A lamp of about 1 kg is clamped to the stainless frame of an underwater vehicle. The clamp's base is fixed to the lamp; this part closes it round the tube.

- Frame tube: 20 across, wound with insulating tape 1 thick and 28 wide. The tape keeps lamp and frame apart electrically, so no metal may touch the tube.
- Base: aluminium, 50 x 24, with its flat face 0.5 from the tube's axis. Two threaded M5 holes stand 18 either side of that axis.
- The lamp must not turn when pushed with 100 N, 54 from the tube's axis.
- Crews loosen it to aim the lamp, then tighten it again.
- Salt water; hands touch it. 24 a year.

The clamp holds by friction, so its two halves must never meet. I stop this half 0.5 short of the tube's axis, which leaves a 1 mm gap for the screws to close on the tape. The bore is 22, the size of the taped tube.

The push makes 5.4 N m. With 1 kN in each M5 screw and friction of 0.2, the clamp holds about 8. That is about 1 N m on the key, and crews need a torque key for it, because the metal behind the bore is thin. At 2 kN the screws, 18 out, bend its middle with 36 N m; the tape's pressure on the bore takes back about 17, and the 19 left on a section of 24 x 4 make about 300 MPa. 6061-T6 yields at 240 to 276. At 1 kN it is about 150.

It is profiled from a 6061 block on the mill and hard anodised: at 24 a year a die would never pay. The cap is 50 long to match the base and 24 wide, so the 28 mm tape shows on both sides and the edges can't reach the steel. It is 15 deep from the tube's axis, with 4 of metal behind the bore. The holes are 5.5, clear for M5, and the outer corners are rounded to 3.5 for the hands.

The part in OpenSCAD (millimetres):

```openscad
// Clamp cap.

$fn = 96;
eps = 0.01;

SIDES = [-1, 1];  // the two screws, either side of the tube along x
CLEAR = 5.5;  // clearance hole for an M5 screw

TUBE_D = 20;
CLAMP_L = 50;
CLAMP_W = 24;
CLAMP_H = 15;
CLAMP_GAP = 1;
CLAMP_SCREW = 18;
CLAMP_R = 3.5;
TAPE_T = 1;

module clamp_sketch() {
    difference() {
        hull() {
            for (side = SIDES)
                translate([side * (CLAMP_L / 2 - CLAMP_R), -CLAMP_H + CLAMP_R])
                    circle(r = CLAMP_R);
            translate([-CLAMP_L / 2, -CLAMP_H + CLAMP_R])
                square([CLAMP_L, CLAMP_H - CLAMP_R - CLAMP_GAP / 2]);
        }
        circle(r = TUBE_D / 2 + TAPE_T);
    }
}

difference() {
    rotate([90, 0, 0])
        linear_extrude(height = CLAMP_W, center = true)
            clamp_sketch();
    for (side = SIDES)
        translate([side * CLAMP_SCREW, 0, -CLAMP_H - eps])
            cylinder(d = CLEAR, h = CLAMP_H - CLAMP_GAP / 2 + 2 * eps);
}
```
